- Bearing on which a screed's blade tilts by up to 5 degrees as its two ends change height.
- The pin is a fixed steel shoulder, 16 mm thick and 50 mm long, in the direction of travel.
- Datum: the blade's back face. The blade is a hollow aluminium box, 39.6 mm thick, with two 4 mm walls. A hole of up to 40 mm may be cut through both.
- A steel face, 25 mm wide and 45 mm high, stands 5.9 mm behind the blade. A stainless washer of 44 mm, 1.9 mm thick, lies against it.
- Under the pin's head lie a second such washer and a disc spring, pressed to 1.2 mm with 600 N.
- Loads: 1,000 N across the pin; 800 N of drag along it, toward the steel face, but acting 82 mm below the pin's axis.
- Gritty slurry, no greasing; 200 a year.

Thin aluminium walls would wear oval on a steel pin, so the bush runs through both walls and spreads the load. Phosphor bronze bears slow tilting without grease.

Its length follows from the pin: 50 - 2 x 1.9 - 1.2 = 45 mm. Of that, 4 mm is a flange that fills the gap behind the blade. The other 41 mm pass through it and stand out by 1.4 mm, so the front washer rubs on bronze and not on aluminium.

The flange is as wide as the washers, 44 mm. Drag and spring together press it with 1,400 N. The thin washer carries this only where the 25 mm wide steel face backs it, on about 810 mm², which gives 1.7 MPa on average. Across the pin, 1,000 N on 16 x 45 mm gives 1.4 MPa. The drag also tips the bush on the pin, with 800 N x 82 mm = 66 N m. If the bore alone takes that, its ends see 6 x 65,600 / (16 x 45²) = 12.1 MPa more. The sum, 13.5 MPa, is still well under the 25 MPa or so that phosphor bronze bears in slow motion.

The body is 30 mm thick, for a bonded fit in a hole 0.1 mm larger. It is turned and parted from bar, then drilled and reamed.

The part in OpenSCAD (millimetres):

```openscad
// Near blade bush.

$fn = 96;

BLADE_PIN = 16;
BLADE_BUSH_D = 30;
BLADE_BUSH_L = 45;
THRUST_D = 44;
BLADE_BUSH_FLANGE = 4;
CHAMFER = 0.5;

flange = -BLADE_BUSH_FLANGE;
end = BLADE_BUSH_L - BLADE_BUSH_FLANGE;

// Half of the bush's section, as (radius, z), turned about the pin's axis.
module bush() {
    rotate_extrude()
        polygon([
            [BLADE_PIN / 2, flange],
            [THRUST_D / 2 - CHAMFER, flange],
            [THRUST_D / 2, flange + CHAMFER],
            [THRUST_D / 2, 0],
            [BLADE_BUSH_D / 2, 0],
            [BLADE_BUSH_D / 2, end - CHAMFER],
            [BLADE_BUSH_D / 2 - CHAMFER, end],
            [BLADE_PIN / 2, end]
        ]);
}

bush();
```
